We need a small bearing that holds one end of a folding wire handle against a flat 0.61 mm stainless wall.

Take the wall face and the wire's axis as datums. The wire is 4.76 mm in diameter, with its axis parallel to the wall and 3.55 mm off it. Along the axis there is 12.1 mm of straight wire between a 6.5 mm head and the start of a bend, and the head must not pull through. The wire turns through 180° by hand, dry, and must come free when frosted.

When folded, the grip's near side lies along the wall 26.6 mm from the axis, so stay inside that. Nothing may stand more than 13 mm off the wall. The handle pulls straight away from the wall with 50 N at this bearing. Temperatures run from -90 °C to 121 °C, with washing between. Two go on each product, 2,000 a year.

A saddle with two flat feet does this in one piece, with the wall closing the tunnel. I make it from 0.91 mm 304, laser cut and formed over a mandrel, and spot weld it to the wall.

The saddle's inside radius is 2.68 mm, which gives the wire 0.3 mm of radial play for frost. The tunnel is 5.36 mm wide, so the 6.5 mm head can't pass. A width of 10 mm leaves about 2 mm of the straight length free.

Each foot takes 25 N at a weld 10.5 mm from the axis. From the nugget's edge to the saddle's side is about 5.9 mm, so the foot sees 25 x 5.9 / 1.38 = 107 MPa if evenly loaded, half of the sheet's yield. The feet make the clip 29 mm long, with room for an electrode. Their ends are rounded. It stands 7.1 mm off the wall.

CAD program (build123d, mm):

```python
"""Clip. Saddle over a pivot of the handle, its two feet on z = 0."""

from build123d import *

SPOT_D = 3
SPOT_DEPTH = 0.1
WIRE = 4.76  # 3/16 inch
HEAD_D = 6.5
PIVOT_PLAY = 0.3  # radial, so that a frosted pivot breaks free
CLIP_SHEET = 0.91  # 20 gauge
CLIP_L = 29  # each foot has room for the electrode
CLIP_W = 10
CLIP_SPOT = 10.5  # from the pivot to the weld in each foot
CLIP_BEND_R = CLIP_SHEET
CLIP_CORNER_R = 4.5
SADDLE_R = WIRE / 2 + PIVOT_PLAY
PIVOT_H = HEAD_D / 2 + PIVOT_PLAY
HANGING = (Align.CENTER, Align.MAX)

outside_r = SADDLE_R + CLIP_SHEET
with BuildPart() as clip:
    with BuildSketch(Plane.XZ) as section:
        Rectangle(CLIP_L, 2 * CLIP_SHEET)
        SlotCenterToCenter(2 * PIVOT_H, 2 * outside_r, rotation=90)
        SlotCenterToCenter(2 * PIVOT_H, 2 * SADDLE_R, rotation=90, mode=Mode.SUBTRACT)
        Rectangle(CLIP_L, CLIP_L, align=HANGING, mode=Mode.SUBTRACT)
        roots = section.vertices().filter_by_position(Axis.X, -CLIP_L / 4, CLIP_L / 4).group_by(Axis.Y)
        fillet(roots[1], CLIP_BEND_R)
        fillet(section.vertices().sort_by_distance((0, 0, 0))[:2], CLIP_BEND_R + CLIP_SHEET)
    extrude(amount=CLIP_W / 2, both=True)
    corners = clip.edges().filter_by(Axis.Z).group_by(Axis.X)
    fillet(corners[0] + corners[-1], CLIP_CORNER_R)
    with Locations([(x, 0, CLIP_SHEET) for x in (-CLIP_SPOT, CLIP_SPOT)]):
        Cylinder(SPOT_D / 2, 2 * SPOT_DEPTH, mode=Mode.SUBTRACT)

result = clip.part
```
